Body of a three-jaw pneumatic gripper for dry cells, 6.5 bar, 1,500 a year. Heights count from its underside. A 56.7 mm piston works up to 23 mm, on a 15.93 mm rod; a 40 mm spring presses at 23.5 mm. Jaws at 90, 210 and 330° slide 4.15 mm at height 29.5 mm (feet 25.52 × 10.92 mm, necks 13.6 mm), each loaded with 800 N acting 55 mm higher. A wedge, 40 mm across, moves between 27 and 47.5 mm. M6 mounting bolts (30, 150, 270°), 5 mm pins (120, 300°) and eight M4 cap screws share a 79 mm circle. The cap's spigot is 58.3 mm, with a 1 mm gasket. Also fit: M5 air at 12 and 48°, with feeds 37.5 mm out; 6.5 mm switches 39.5 mm out at 90 and 210°; a 33.5 × 6.6 mm sensor at 330°, 19 mm up; 8.5 mm guides on a 44 mm circle; a cover with M3 screws on 25 mm.

One piece holds cylinder, rod guide and jaw guides, so no joint can shift them against each other. It is turned and milled from 7075-T6 bar; hard anodising gives the greased jaws and the seal a hard surface.

- The body is 90 mm across and 48 mm high, which leaves 2 mm outside the 7 mm bolt holes.
- The bore is 57 mm. Its mouth is 58.4 mm up to 6.2 mm, so the seal passes the lower airway untouched; a cone follows.
- A 29 mm collar hangs from the roof inside the spring. It lengthens the rod's guide to 18 mm and centres the spring.
- The T-slots are 25.6 × 11 mm, under shoulders 7.5 mm thick, with grease grooves in their lower corners.
- Bolt pockets 12.4 mm wide open to the side and end 28 mm up, so the bolts go in from above.
- Each switch bore has a shoulder 0.5 mm under the jaw's floor, which sets the sensing gap.

The model, in FreeCAD:

```python
"""Housing."""

import FreeCAD as App
import Part
from FreeCAD import Vector
from math import asin, cos, degrees, radians, sin, sqrt, tan

BODY_D = 90
JAW_ANGLES = (90, 210, 330)
FACET_ANGLES = (30, 150, 270)
SWITCH_ANGLES = JAW_ANGLES[:2]      # the jaws that carry a cam, over a proximity switch
SENSOR_ANGLE = JAW_ANGLES[2]        # the jaw over the position sensor's slot
PORT_SIDE = FACET_ANGLES[0]         # the air ports lie under this facet
EDGE = 0.4                          # chamfer on edges in view
LEAD = 0.3                          # lead-in on seats and spigots
DRILL_POINT, REAM_STOCK = 140, 0.2
PITCH = {2.5: 0.45, 3: 0.5, 4: 0.7, 5: 0.8, 6: 1}       # ISO 261 coarse threads
HOUSING_H = 48
GUIDE_FLOOR = 29.5
GUIDE_W, GUIDE_H = 25.6, 11
NECK_SLOT_W = 14
RELIEF_D, RELIEF_Y, RELIEF_RISE = 3, 11.8, 0.7          # grease grooves in the guide's lower corners
RELIEF_END = 16
FACET_R, FACET_LEAN, FACET_BEVEL = 33.7, 30, 0.8
FACET_RIM = 0.5                     # bevel along each facet's curved edge
MOUNT_PCD, MOUNT_D, MOUNT_MOUTH = 79, 7, 8.2            # three M6 bolts, ISO 273 coarse clearance
POCKET_W, POCKET_FLOOR = 12.4, 28
STAR_PCD, STAR_D = 44, 8.5          # guide holes for an optional pressure star
STAR_DEPTH = 20
PLUG_Z, PLUG_SEAT_D, PLUG_SEAT_R = 41.5, 7, 32.3
PLUG_THREAD = 4
SWITCH_R, SWITCH_D = 39.5, 6.6      # seat for a 6.5 mm smooth-barrel switch, IEC 60947-5-2
SWITCH_SUNK, SWITCH_EYE_D = 0.5, 5.8                    # a shoulder stops the switch this far under the guide's floor
CHANNEL_W, CHANNEL_H = 7.5, 13
CLAMP_Z, NOTCH_H, NOTCH_FLOOR, NOTCH_END = 21.3, 5, 39.4, 9.4
NOTCH_CORNER = 1.5                  # round corners at the notch's end
CLAMP_THREAD, CLAMP_R = 3, 41.6     # takes the switch's clamp screw
CLIP_ANGLE, CLIP_THREAD, CLIP_DEPTH = 11.3, 4, 6        # takes a cable clip beside each switch
SENSOR_Z, SENSOR_L, SENSOR_W, SENSOR_FLOOR = 19, 33.5, 6.6, 37.5
FLAT_R, FLAT_FROM = 43.3, 3
FLAT_THREAD, FLAT_THREAD_Z, FLAT_THREAD_DEPTH = 4, 7.5, 6
BORE_D, ROOF = 57, 23.5
MOUTH_D, MOUTH_H, BORE_LEAD = 58.4, 6.2, 2              # the piston seal passes the lower airway untouched, then a cone at 19 degrees to the axis
ROD_D = 16
COLLAR_D, COLLAR_END = 29, 8.5      # hangs from the roof: it centres the spring and makes the rod's guide 18 long
ROD_GROOVE_D, ROD_GROOVE_W = 19, 2.4
WELL_D, WELL_FLOOR = 18.5, 26.5     # the room in which the wedge moves
WELL_ARM_W, WELL_ARM_R, WELL_CORNER = 11, 23.5, 4.5
ROD_SEAL_Z = COLLAR_END + 4.5
PORT_SPREAD = 18
PORTS = ((PORT_SIDE - PORT_SPREAD, 4.5), (PORT_SIDE + PORT_SPREAD, ROOF))   # angle and height: opening, closing; both clear of the seal's travel
PORT_THREAD, PORT_DEPTH, PORT_CORE_DEPTH = 5, 5, 8.5    # M5 air fittings
PORT_FACE_D, PORT_FACE_R = 8, 44.5
AIRWAY_D, AIRWAY_END_R = 3, 27      # the upper one runs on as a groove in the roof
FEED_R, FEED_D = 37.5, 3.3          # hose-free feeds through the flange
GASKET_D = 66
GASKET_EAR_W = 10
GASKET_RECESS = 0.8
GASKET_FILLET = 2
GASKET_ROOM = 1.2                   # round the gasket, for it to spread into
CAP_SCREW = 4
CAP_SCREW_PCD = 79
CAP_SCREW_ANGLES = [PORT_SIDE + side * a for a in (33, 76, 105, 155) for side in (1, -1)]
CAP_THREAD_DEPTH = 11.5
DRAIN_ANGLE, DRAIN_DEPTH = CAP_SCREW_ANGLES[3], 16.5
DOWEL_D, DOWEL_DEPTH = 5, 6         # H7 holes in the housing for the robot adapter's ISO 2338 pins
DOWEL_ANGLES = (PORT_SIDE + 90, PORT_SIDE - 90)
COVER_SCREW = 3
COVER_SCREW_PCD = 25
BODY_R = BODY_D / 2
X, Z = Vector(1, 0, 0), Vector(0, 0, 1)


def polar(r, angle):
    return r * cos(radians(angle)), r * sin(radians(angle))


def ring(r, angles, z=0, flip=False):
    """Places on a circle, X pointing outward; flipped for work from below."""
    return [App.Placement(Vector(*polar(r, a), z), App.Rotation(Z, a) * App.Rotation(X, 180 * flip)) for a in angles]


def wall(angle, r, z):
    """An upright plane at r from the axis that faces outward; its X runs round the body and its Y up."""
    return App.Placement(Vector(*polar(r, angle), z), App.Rotation(Z, angle) * App.Rotation(Vector(1, 1, 1), 120))


def shift(x):
    return App.Placement(Vector(x, 0, 0), App.Rotation())


def placed(shape, places):
    """A copy of the shape at each place."""
    return [shape.transformed(place.toMatrix()) for place in places]


def mirrored(half):
    """A symmetric outline from its right half."""
    return half + [(-x, y) for x, y in reversed(half)]


def point_length(d):
    return d / 2 / tan(radians(DRILL_POINT / 2))


def tap_drill(thread):
    return round(thread - PITCH[thread], 2)


def drill_depth(thread, depth):
    """A blind tapped hole is drilled two pitches deeper than its thread."""
    return depth + 2 * PITCH[thread]


def polygon(points):
    return Part.Face(Part.makePolygon(points + points[:1]))


def turned(profile):
    """A body of revolution about Z from (radius, height) points."""
    return polygon([Vector(r, 0, z) for r, z in profile]).revolve(Vector(0, 0, 0), Z, 360)


def hole(*steps, mouth=0, point=False):
    """The room of a hole down -Z: (diameter, depth) steps, a 90 degree mouth, and the drill's point."""
    first, (last, end) = steps[0][0], steps[-1]
    profile = [(0, 0), (mouth / 2, 0), (first / 2, (first - mouth) / 2)] if mouth else [(0, 0), (first / 2, 0)]
    for (d, depth), (following, _) in zip(steps, steps[1:]):
        profile += [(d / 2, -depth), (following / 2, -depth)]
    return turned(profile + [(last / 2, -end), (0, -end - point * point_length(last))])


def tapped(thread, depth, mouth=0):
    """The room of a blind tapped hole."""
    return hole((thread, depth), (tap_drill(thread), drill_depth(thread, depth)), mouth=mouth or thread + 2 * LEAD, point=True)


def slot(spacing, width, height):
    """A round-ended bar along X, standing on XY; spacing is between the centres of its ends."""
    a, r = spacing / 2, width / 2
    outline = Part.Wire([
        Part.LineSegment(Vector(-a, -r, 0), Vector(a, -r, 0)).toShape(),
        Part.Arc(Vector(a, -r, 0), Vector(a + r, 0, 0), Vector(a, r, 0)).toShape(),
        Part.LineSegment(Vector(a, r, 0), Vector(-a, r, 0)).toShape(),
        Part.Arc(Vector(-a, r, 0), Vector(-a - r, 0, 0), Vector(-a, -r, 0)).toShape(),
    ])
    return Part.Face(outline).extrude(Vector(0, 0, height))


def rounded_box(length, width, height, corner):
    """A box centred on Z, standing on XY, with round upright edges."""
    box = Part.makeBox(length, width, height, Vector(-length / 2, -width / 2, 0))
    return box.makeFillet(corner, [e for e in box.Edges if e.BoundBox.ZLength > height / 2])


def gasket_outline(grow=0):
    """A disc over the bore with an ear at each air feed."""
    disc, ear, root = GASKET_D / 2 + grow, GASKET_EAR_W / 2 + grow, GASKET_FILLET - grow
    root_angle = degrees(asin((ear + root) / (disc + root)))
    root_x = (disc + root) * cos(radians(root_angle))
    dx, dy = polar(root, 225 + root_angle / 2)
    start_x, start_y = polar(disc, root_angle)
    edges = []
    for i, (angle, _) in enumerate(PORTS):
        turn = App.Rotation(Z, angle)

        def at(x, y):
            return turn.multVec(Vector(x, y, 0))

        begin = angle + root_angle
        end = (PORTS[i + 1][0] if i + 1 < len(PORTS) else PORTS[0][0] + 360) - root_angle
        edges += [
            Part.Arc(at(start_x, -start_y), at(root_x + dx, -ear - root - dy), at(root_x, -ear)).toShape(),
            Part.LineSegment(at(root_x, -ear), at(FEED_R, -ear)).toShape(),
            Part.Arc(at(FEED_R, -ear), at(FEED_R + ear, 0), at(FEED_R, ear)).toShape(),
            Part.LineSegment(at(FEED_R, ear), at(root_x, ear)).toShape(),
            Part.Arc(at(root_x, ear), at(root_x + dx, ear + root + dy), at(start_x, start_y)).toShape(),
            Part.Arc(*[Vector(*polar(disc, a), 0) for a in (begin, (begin + end) / 2, end)]).toShape(),
        ]
    return Part.Face(Part.Wire(edges))


def facet_x(z):
    return FACET_R + (HOUSING_H - z) * tan(radians(FACET_LEAN))


def along_facets(profile):
    """A bar along each facet from (radius, height) points."""
    bar = polygon([Vector(x, -BODY_R, z) for x, z in profile]).extrude(Vector(0, 2 * BODY_R, 0))
    return placed(bar, ring(0, FACET_ANGLES))


def facet_cuts():
    """What the three facets take off the round body."""
    low, high = HOUSING_H / 2, HOUSING_H + 1
    return along_facets([(facet_x(low), low), (facet_x(low), high), (facet_x(high), high)])


top, far = HOUSING_H, BODY_R + 2
bore, mouth, collar, rod, guide_top = BORE_D / 2, MOUTH_D / 2, COLLAR_D / 2, ROD_D / 2, GUIDE_FLOOR + GUIDE_H
groove_low, groove_high = ROD_SEAL_Z - ROD_GROOVE_W / 2, ROD_SEAL_Z + ROD_GROOVE_W / 2

# round body with three sloping facets, bevelled along their curved edges
housing = Part.makeCylinder(BODY_R, top).cut(facet_cuts())
housing = housing.makeChamfer(FACET_RIM, [e for e in housing.Edges if isinstance(e.Curve, Part.Ellipse)])
# bevels at both rims and between facets and top face
housing = housing.common(turned([
    (0, 0), (BODY_R - LEAD, 0), (far, far - BODY_R + LEAD), (far, top - EDGE - far + BODY_R), (BODY_R - EDGE, top), (0, top),
]))
bevel_x = facet_x(top - FACET_BEVEL)
housing = housing.cut(along_facets([
    (bevel_x + FACET_BEVEL, top - 2 * FACET_BEVEL), (bevel_x + FACET_BEVEL, top + FACET_BEVEL),
    (bevel_x - 2 * FACET_BEVEL, top + FACET_BEVEL),
]))
# cylinder with its wider mouth, and the collar with the rod's guide and seal groove
housing = housing.cut(turned([
    (0, 0), (mouth + LEAD, 0), (mouth + LEAD, GASKET_RECESS), (mouth, GASKET_RECESS + LEAD), (mouth, MOUTH_H), (bore, MOUTH_H + BORE_LEAD),
    (bore, ROOF), (collar, ROOF), (collar, COLLAR_END + 2 * EDGE), (collar - 2 * EDGE, COLLAR_END),
    (rod + LEAD, COLLAR_END), (rod, COLLAR_END + LEAD), (rod, groove_low), (ROD_GROOVE_D / 2, groove_low),
    (ROD_GROOVE_D / 2, groove_high), (rod, groove_high), (rod, WELL_FLOOR - LEAD), (rod + LEAD, WELL_FLOOR), (0, WELL_FLOOR),
]))
# three T-slots with a grease groove in each lower corner
guide = polygon([Vector(x, y, 0) for x, y in mirrored([
    (GUIDE_W / 2, GUIDE_FLOOR), (GUIDE_W / 2, guide_top), (NECK_SLOT_W / 2, guide_top),
    (NECK_SLOT_W / 2, top - EDGE), (NECK_SLOT_W / 2 + 2 * EDGE, top + EDGE),
])]).extrude(Vector(0, 0, far))
relief = hole((RELIEF_D, far - RELIEF_END), point=True)
for angle in JAW_ANGLES:
    housing = housing.cut(placed(guide, [wall(angle, 0, 0)]))
    housing = housing.cut(placed(relief, [wall(angle, far, GUIDE_FLOOR + RELIEF_RISE) * shift(y) for y in (RELIEF_Y, -RELIEF_Y)]))
# three-armed well for the wedge
well_arm = rounded_box(WELL_ARM_R, WELL_ARM_W, guide_top - WELL_FLOOR, WELL_CORNER)
housing = housing.cut(placed(well_arm, ring(WELL_ARM_R / 2, JAW_ANGLES, WELL_FLOOR)))
housing = housing.cut(placed(hole((WELL_D, top - WELL_FLOOR), mouth=WELL_D + 2 * EDGE), ring(0, [0], top)))
# bolt pockets and mounting holes
housing = housing.cut(placed(slot(POCKET_W, POCKET_W, top), ring(MOUNT_PCD / 2 + POCKET_W / 2, FACET_ANGLES, POCKET_FLOOR)))
housing = housing.cut(placed(hole((MOUNT_D, top), mouth=MOUNT_MOUTH), ring(MOUNT_PCD / 2, FACET_ANGLES, POCKET_FLOOR)))
# pressure star holes, each with a plugged side thread, and the cover's threads
housing = housing.cut(placed(hole((STAR_D, STAR_DEPTH), mouth=STAR_D + 2 * EDGE, point=True), ring(STAR_PCD / 2, FACET_ANGLES, top)))
plugs = [wall(angle, PLUG_SEAT_R, PLUG_Z) for angle in FACET_ANGLES]
housing = housing.cut(placed(Part.makeCylinder(PLUG_SEAT_D / 2, POCKET_W), plugs))
housing = housing.cut(placed(hole((PLUG_THREAD, PLUG_SEAT_R - STAR_PCD / 2), mouth=PLUG_THREAD + 2 * LEAD), plugs))
housing = housing.cut(placed(hole((COVER_SCREW, top - guide_top + 1), mouth=COVER_SCREW + 2 * LEAD), ring(COVER_SCREW_PCD / 2, FACET_ANGLES, top)))
# two proximity switch seats: cable channel, shouldered bore, clamp notch and thread, clip thread
housing = housing.cut(placed(slot(CHANNEL_W, CHANNEL_W, CHANNEL_H), ring(SWITCH_R + CHANNEL_W / 2, SWITCH_ANGLES)))
housing = housing.cut(placed(hole((SWITCH_D, GUIDE_FLOOR - SWITCH_SUNK), (SWITCH_EYE_D, GUIDE_FLOOR + 1)), ring(SWITCH_R, SWITCH_ANGLES, flip=True)))
notch_l = BODY_R / 2
notch = rounded_box(notch_l, NOTCH_H, far - NOTCH_FLOOR, NOTCH_CORNER)
for angle in SWITCH_ANGLES:
    housing = housing.cut(placed(notch, [wall(angle, NOTCH_FLOOR, CLAMP_Z) * shift(-NOTCH_END - notch_l / 2)]))
    clamp = App.Placement(Vector(CLAMP_R, -NOTCH_END - 1, CLAMP_Z), App.Rotation(X, 90))
    housing = housing.cut(placed(hole((CLAMP_THREAD, NOTCH_END)), [ring(0, [angle])[0] * clamp]))
    housing = housing.cut(placed(tapped(CLIP_THREAD, CLIP_DEPTH), [wall(angle + CLIP_ANGLE, BODY_R, CLAMP_Z)]))
# position sensor slot, bevelled toward a flat with a thread for its clamp
housing = housing.cut(placed(slot(SENSOR_L - SENSOR_W, SENSOR_W, far - SENSOR_FLOOR), [wall(SENSOR_ANGLE, SENSOR_FLOOR, SENSOR_Z)]))
flat = Part.makeBox(SENSOR_L, SENSOR_Z - FLAT_FROM, far - FLAT_R, Vector(-SENSOR_L / 2, 0, 0))
housing = housing.cut(placed(flat, [wall(SENSOR_ANGLE, FLAT_R, FLAT_FROM)]))
bevel_l, bevel_w = SENSOR_L - SENSOR_W, EDGE * sqrt(2)
bevel = Part.makeBox(bevel_l, bevel_w, bevel_w, Vector(-bevel_l / 2, -bevel_w / 2, -bevel_w / 2))
tilt = App.Placement(Vector(0, 0, 0), App.Rotation(X, 45))
housing = housing.cut(placed(bevel, [wall(SENSOR_ANGLE, FLAT_R, SENSOR_Z - SENSOR_W / 2) * tilt]))
housing = housing.cut(placed(tapped(FLAT_THREAD, FLAT_THREAD_DEPTH), [wall(SENSOR_ANGLE, FLAT_R, FLAT_THREAD_Z)]))
# air ports, their ways into the cylinder and their feeds from below
port = hole((PORT_THREAD, PORT_DEPTH), (tap_drill(PORT_THREAD), PORT_CORE_DEPTH), mouth=PORT_THREAD + 2 * LEAD, point=True)
for angle, z in PORTS:
    face = [wall(angle, PORT_FACE_R, z)]
    housing = housing.cut(placed(Part.makeCylinder(PORT_FACE_D / 2, far - PORT_FACE_R), face))
    housing = housing.cut(placed(port, face))
    housing = housing.cut(placed(hole((AIRWAY_D, PORT_FACE_R - AIRWAY_END_R), point=True), face))
    housing = housing.cut(placed(hole((FEED_D, z), point=True), ring(FEED_R, [angle], flip=True)))
# underside: gasket recess, cap threads and dowel holes
housing = housing.cut(gasket_outline(GASKET_ROOM).extrude(Vector(0, 0, GASKET_RECESS)))
housing = housing.cut(placed(tapped(CAP_SCREW, CAP_THREAD_DEPTH), ring(CAP_SCREW_PCD / 2, CAP_SCREW_ANGLES, flip=True)))
# one cap thread's core runs on into the sensor's slot, and drains it until the cap screw closes it
housing = housing.cut(placed(hole((tap_drill(CAP_SCREW), DRAIN_DEPTH), point=True), ring(CAP_SCREW_PCD / 2, [DRAIN_ANGLE], flip=True)))
dowel = hole((DOWEL_D, DOWEL_DEPTH), (DOWEL_D - REAM_STOCK, DOWEL_DEPTH + 1), mouth=DOWEL_D + 2 * LEAD, point=True)
housing = housing.cut(placed(dowel, ring(MOUNT_PCD / 2, DOWEL_ANGLES, flip=True)))

result = housing.removeSplitter()
Part.show(result)
```
